This rail carries one side of a row of washing tanks. Two rails share the load, front and rear, and we build eight a year.

Measure from the rail's middle. It may run 1,450 mm each way, to the ends of its frame module. Three legs of 60 mm square tube are welded under it, at 0 and at 1,420 mm either side. The tanks stand on flat feet 60 mm wide that lie along the top. Each foot is held by M6 screws from above, which arrive at 50, 890 and 990 mm either side of the middle.

A full tank weighs about 900 kg, half of it on this rail, and the tanks follow each other every 940 mm. Wash water will drip on it. The tanks' overflow edges must stay level, so with all tanks full keep the sag to about a millimetre.

Half a tank every 940 mm is 4,415 N / 940 mm = 4.7 N/mm. Over two spans of 1,420 mm the largest moment, above the middle leg, is 4.7 x 1,420² / 8 = 1.18 kN m.

A 60 x 60 x 6 box tube has a section modulus of about 19,600 mm³, so the stress is 60 MPa. The sag between legs comes to about 0.9 mm. With a 3 mm wall the sag would be 1.5 mm, over the limit.

The 60 mm width matches both the feet and the legs, so the welds run on flush faces. The 6 mm wall also gives an M6 thread six pitches, and the tanks screw straight into the rail without nuts inside the tube.

The piece is stainless 304 tube, sawn to 2,900 mm, with six holes drilled and tapped in the top face in a jig. It needs no coating under the drips.

The part in build123d (millimetres):

```python
"""Middle stand rail."""

from build123d import *

def row(count, pitch, middle=0):
    """Evenly spaced places about a middle."""
    return [middle + (i - (count - 1) / 2) * pitch for i in range(count)]


X = Vector(1, 0, 0)
Z = Vector(0, 0, 1)
CUT = Mode.SUBTRACT
POST = 60
POST_WALL = 3
TAPPED_WALL = 6  # tubes that carry a rail, a tank, a skid or the control box on M6 screws
BAY, STATION = 1360, 1260  # clear widths between posts
END_MODULE, MID_MODULE = STATION + BAY + 3 * POST, 2 * BAY + 3 * POST
LENGTH = 2 * END_MODULE + MID_MODULE
MID_X = LENGTH / 2
PARTITION_X = STATION + 1.5 * POST
TANK_X = row(6, 940, MID_X)
LEG_IN = 20
TANK_SCREW_X = 420


def boss(d, length, spots, way, mode=Mode.ADD):
    """Cylinders that run from each spot along way."""
    with Locations(*[Plane(spot, z_dir=way) for spot in spots]):
        Cylinder(d / 2, length, align=(Align.CENTER, Align.CENTER, Align.MIN), mode=mode)


def drill(d, depth, spots, way):
    """Holes that enter at each spot and run along way."""
    boss(d, depth, spots, way, CUT)


def across(way, start=(0, 0, 0)):
    """The plane square to a main axis, with its x on the next axis."""
    return Plane(start, x_dir=(abs(way.Z), abs(way.X), abs(way.Y)), z_dir=way)


def box_section(w, h, wall):
    with BuildSketch() as section:
        RectangleRounded(w, h, 1.5 * wall)
        RectangleRounded(w - 2 * wall, h - 2 * wall, 0.5 * wall, mode=CUT)
    return section.sketch


def tube(way, length, w=POST, h=None, wall=POST_WALL):
    """Box tube along a main axis, centred on the origin; w lies on the next axis."""
    extrude(across(way) * box_section(w, h or w, wall), length / 2, both=True)


STAND_START = PARTITION_X + LEG_IN - POST / 2


def line_rail(size, middle, screw_x):
    """A rail under the tanks, of the middle module or of an end one, tapped where something stands on it."""
    x0, x1 = (END_MODULE, LENGTH - END_MODULE) if middle else (STAND_START, END_MODULE)
    tube(X, x1 - x0, size, wall=TAPPED_WALL)
    drill(6, TAPPED_WALL, [(x - (x0 + x1) / 2, 0, size / 2) for tank in TANK_X for x in row(2, 2 * screw_x, tank) if x0 < x < x1], -Z)


middle = True

with BuildPart() as rail:
    line_rail(POST, middle, TANK_SCREW_X)

result = rail.part
```
